An air-balanced lifting arm has a turning mast between its swivel and its head. This part is the mast's upright.

- Below, it is welded to a flat plate; the plate's top is the datum.
- Above, it enters a ring flange with a 150.4 mm through bore, whose faces lie at 640 and 655 mm. The upper face is a bolted joint and must stay clear.
- A 12 mm rib is welded to its back, and four flat rails for about 20 kg of equipment to its sides.
- Worst load: 2 kN m of bending, with 12 kN of compression.
- The upper end may lean by no more than 0.1° under that load, because a tilted head makes the arm drift.
- Indoors, in paper dust. 120 a year.

Lean matters more than strength here, so the part is a large round tube: 150 mm outside with a 5 mm wall, in S235, sawn square from stock. At 150 mm the diameter fits the flange's bore with 0.4 mm of play for welding. Stock tube may measure up to 1% more, 151.5 mm, and would not enter. The top 10 mm of any tube over 150 mm is therefore turned down to 150 mm, which takes at most 0.75 mm off the wall.

Its section modulus is about 79,900 mm³. Bending gives 2,000,000 / 79,900 = 25 MPa and compression adds 5 MPa. The lean is M × L / (E × I) = 2,000,000 × 648 / (210,000 × 5,990,000) ≈ 0.001 rad, or 0.06°.

The length is 648 mm. The tube therefore reaches 8 mm into the flange and ends 7 mm below the upper face, which keeps it and a weld at its end out of the bolted joint. Apart from that turning of an oversize end, there are no holes or machined seats. Rib and rails are welded to the plain outside, and the whole mast is powder coated together.

The model, in CadQuery:

```python
"""Mast tube."""

import cadquery as cq

COLUMN_D = 150
COLUMN_TOP = 1125
FLANGE_T = 15
HOUSING_H = 213
SPINDLE_FLANGE_T = 20
SWIVEL_GAP = 2
MAST_WALL, MAST_TOP = 5, 2030
TUBE_IN = 8
SPINDLE_SHOULDER = HOUSING_H + SWIVEL_GAP
SHELF_Z = COLUMN_TOP + SPINDLE_SHOULDER + SPINDLE_FLANGE_T
MAST_L = MAST_TOP - FLANGE_T + TUBE_IN - SHELF_Z - FLANGE_T
d = COLUMN_D
wall = MAST_WALL
length = MAST_L

result = cq.Workplane("XY").circle(d / 2).circle(d / 2 - wall).extrude(length)
```
